Job: carries a diver's hand torque through the wall of an underwater port adapter to a pinion. It turns, and slides 6 mm outward.

- Datum: boss face, outward positive, shaft pushed in.
- Bushes, 6.1 mm bore: −20 to −14 and 28 to 34.
- Seals, 1.5 mm cord in an 8.6 mm seat, at 20.5 and 27; fitted from the outer end.
- Clip, DIN 6799 size 5, bears on the bush at 34.
- Knob: 4.75 mm square hole from 37.1 to 43.5, seated on the shaft's end; M3 screw.
- Pinion: same square hole, −34.8 to −26, seated at −26; M3 screw.
- Loads: 1.5 N·m; 42 N inward from the water; 200 N sideways at 43, or 49 when pulled out.
- Salt water. 600 a year.

Seals need a hard, smooth, rustproof surface, so this is stainless 316, ground to 6 mm. Plain shaft runs from −26 to 32.9 mm, which keeps both seals off every edge over the full stroke.

The seals have to climb over the knob's square and the clip's groove. At each place a 15° cone rises from 5.4 to 6 mm, and the knob's flats run out in a 3 mm curve, so no step cuts the rubber. The groove's outer flank stays square, because it carries the 42 N.

Both ends have 4.6 mm squares and M3 threads. The pinion is clamped against the shoulder where its square begins.

Bending is worst with the knob out: 200 N × 18 mm to the middle of the outer bush, over 21.2 mm³, is 170 MPa. Annealed 316 yields at about 205.

CAD program (CadQuery, mm):

```python
"""Shaft."""

from math import radians, tan
import cadquery as cq

stem_l = 34
stem_tail = 19
flange_t = 1
shaft_d, shaft_z, stroke = 6, (-34.7, 43.5), 6
lead_d, lead_angle = 5.4, 15                                                           # lead-ins for the shaft's seals, ISO 3601-2
square = 4.6
run_out = 3
shaft_thread, clip_groove, clip_t = (3, 0.5, 6.5), 5, 0.7                              # M3 and DIN 6799
pinion_z = -stem_tail - flange_t - stroke
clip_w = clip_t + 0.05
lead_l = (shaft_d - lead_d) / 2 / tan(radians(lead_angle))
knob_gap = 0.5
knob_boss_z = 2.6
knob_z = stem_l + knob_gap
knob_square_z = knob_z + knob_boss_z - 0.1


def round_piece(*corners):
    """A round piece from the corners of its half section."""
    return cq.Workplane("XZ").polyline(corners).close().revolve(360, (0, 0, 0), (0, 1, 0))


def tapped(d, pitch, depth):
    """A blind tapped hole, drilled two pitches deeper."""
    core, end = (d - pitch) / 2, -depth - 2 * pitch
    return round_piece((0, 0), (d / 2, 0), (d / 2, -depth), (core, -depth), (core, end), (0, end - core * tan(radians(20))))


# the seals ride up a lead-in at the knob's end and another out of the clip's groove, edges polished round
shaft = round_piece((0, shaft_z[0]), (shaft_d / 2 - 0.3, shaft_z[0]), (shaft_d / 2, shaft_z[0] + 0.3),
                    (shaft_d / 2, stem_l - lead_l), (lead_d / 2, stem_l),
                    (clip_groove / 2, stem_l), (clip_groove / 2, stem_l + clip_w), (shaft_d / 2, stem_l + clip_w),
                    (shaft_d / 2, shaft_z[1] - lead_l), (lead_d / 2, shaft_z[1]), (0, shaft_z[1]))
shaft = shaft.cut(
    cq.Workplane("XY", origin=(0, 0, shaft_z[0]))
    .circle(shaft_d)
    .rect(square, square)
    .extrude(pinion_z - shaft_z[0])
)

# the seals slip over the knob's square, so its flats run out in a curve
low, high = knob_square_z - run_out, shaft_z[1]
flat = (
    cq.Workplane("XZ")
    .moveTo(square / 2, high)
    .lineTo(square / 2, low + run_out)
    .tangentArcPoint((run_out, -run_out))
    .lineTo(shaft_d, low)
    .lineTo(shaft_d, high)
    .close()
    .extrude(shaft_d, both=True)
)
for angle in (0, 90, 180, 270):
    shaft = shaft.cut(flat.rotate((0, 0, 0), (0, 0, 1), angle))

hole = tapped(*shaft_thread)
shaft = shaft.cut(hole.translate((0, 0, shaft_z[1])))
shaft = shaft.cut(hole.rotate((0, 0, 0), (1, 0, 0), 180).translate((0, 0, shaft_z[0])))

result = shaft
```
